- First gear of a hand-sized saw drive, on the end of the motor's shaft.
- Shaft: 8.01 mm, with a key 2 x 2 x 8 mm. Up to 26,800 rpm, anticlockwise seen from the shaft's free end. Peak torque 1.07 N m.
- Room along the shaft: 14 mm, from a retaining ring at the free end to a ball bearing. The bearing's inner ring is 14.4 mm across, and only that ring may be touched.
- Mating gear: 33 teeth, normal module 1, pressure angle 20°, helix 20° left-hand, 10 mm wide. It starts 1 mm from the retaining ring's side of the room. Centre distance 26.07 mm.
- The reduction should be close to 2:1.
- Tooth thrust must pull the shaft toward its free end, which seats the bearing.
- Runs in grease.
- 2,000 a year.

Centre distance and mating gear leave 16 teeth, a ratio of 2.06. With a 20° helix these act like 19 straight teeth, so the flanks are not undercut. The helix is right-hand, which meshes with the left-hand gear and, in this direction of rotation, pulls the shaft toward its free end.

Tooth force is 1.07 N m / 8.5 mm = 125 N. Over 10 mm of contact, with a form factor of 0.3, that is about 42 MPa at the root. Wear at 24 m/s is the harder duty, so the teeth are hobbed in 16MnCr5 and case-hardened.

The teeth are 12 mm wide and overlap the gear by 1 mm on each side, which absorbs errors along the shaft. A hub 2 mm long and 13 mm across reaches the bearing and touches its inner ring only.

The 8 mm bore is ground after hardening for a press fit. From the keyway's corner to the tooth root, 2.2 mm of steel remains.

CAD program (build123d, mm):

```python
"""Pinion."""

from math import acos, atan, cos, degrees, pi, radians, sin, tan
from build123d import *

Z = Vector(0, 0, 1)
MODULE = 1
PINION_TEETH = 16
HELIX = 20
BACKLASH = 0.08
PITCH_MODULE = MODULE / cos(radians(HELIX))
PINION_W = 12
PINION_BLANK = [(4, 0), (9.2, 0), (9.5, 0.3), (9.5, PINION_W - 0.3), (9.2, PINION_W), (6.5, PINION_W), (6.5, PINION_W + 2), (4, PINION_W + 2)]


def outline(*corners):
    """A polygon whose corners (x, y, radius) are rounded."""
    area = sum(a[0] * b[1] - a[1] * b[0] for a, b in zip(corners, corners[1:] + corners[:1]))
    with BuildSketch() as sketch:
        Polygon(*[c[:2] for c in (corners if area > 0 else corners[::-1])], align=None)
        for x, y, radius in (c for c in corners if len(c) == 3):
            fillet(sketch.vertices().sort_by_distance((x, y, 0))[0], radius)
    return sketch.sketch


def oblong(x0, x1, y0, y1, radius=None):
    return outline(*[(x, y, radius) if radius else (x, y) for x, y in ((x0, y0), (x1, y0), (x1, y1), (x0, y1))])


def turned(section):
    with BuildPart() as part:
        revolve(Plane.XZ * outline(*section), Axis.Z)
    return part.part


def gear(blank, teeth, width, hand, key_w, key_to):
    """Helical involute teeth of 20 degrees, one of them on +X at z = 0, and a DIN 6885 keyway."""
    pitch, pressure = PITCH_MODULE * teeth / 2, atan(tan(radians(20)) / cos(radians(HELIX)))
    base, root, tip = pitch * cos(pressure), pitch - 1.25 * MODULE, pitch + 1.1 * MODULE

    def flank(radius):
        roll = acos(min(base / radius, 1))
        half_gap = (pi * PITCH_MODULE / 2 + BACKLASH) / (2 * pitch) - (tan(pressure) - pressure) + tan(roll) - roll
        return radius * cos(half_gap), radius * sin(half_gap)

    start = max(base, root + 0.1)
    with BuildSketch() as section:
        with BuildLine():
            Polyline((root, 0), flank(root), flank(start))
            ThreePointArc(flank(start), flank(pitch + 0.1), flank(tip))
            Polyline(flank(tip), (tip + 1, 0))
            mirror(about=Plane.XZ)
        make_face()
    gap = Solid.extrude_linear_with_rotation(section.face(), (0, 0, 0), Z * width, hand * twist(teeth, width))
    with BuildPart() as part:
        add(turned(blank))
        with PolarLocations(0, teeth, 180 / teeth):
            add(gap, mode=Mode.SUBTRACT)
        extrude(oblong(0, key_to, -key_w / 2, key_w / 2), 20, both=True, mode=Mode.SUBTRACT)
    return part.part


def twist(teeth, length):
    """The degrees that a tooth winds round its gear over that length."""
    return degrees(length * tan(radians(HELIX)) / (PITCH_MODULE * teeth / 2))


PINION_KEYWAY = (2, 5)
PINION_HAND = 1

result = gear(PINION_BLANK, PINION_TEETH, PINION_W, PINION_HAND, *PINION_KEYWAY)
```
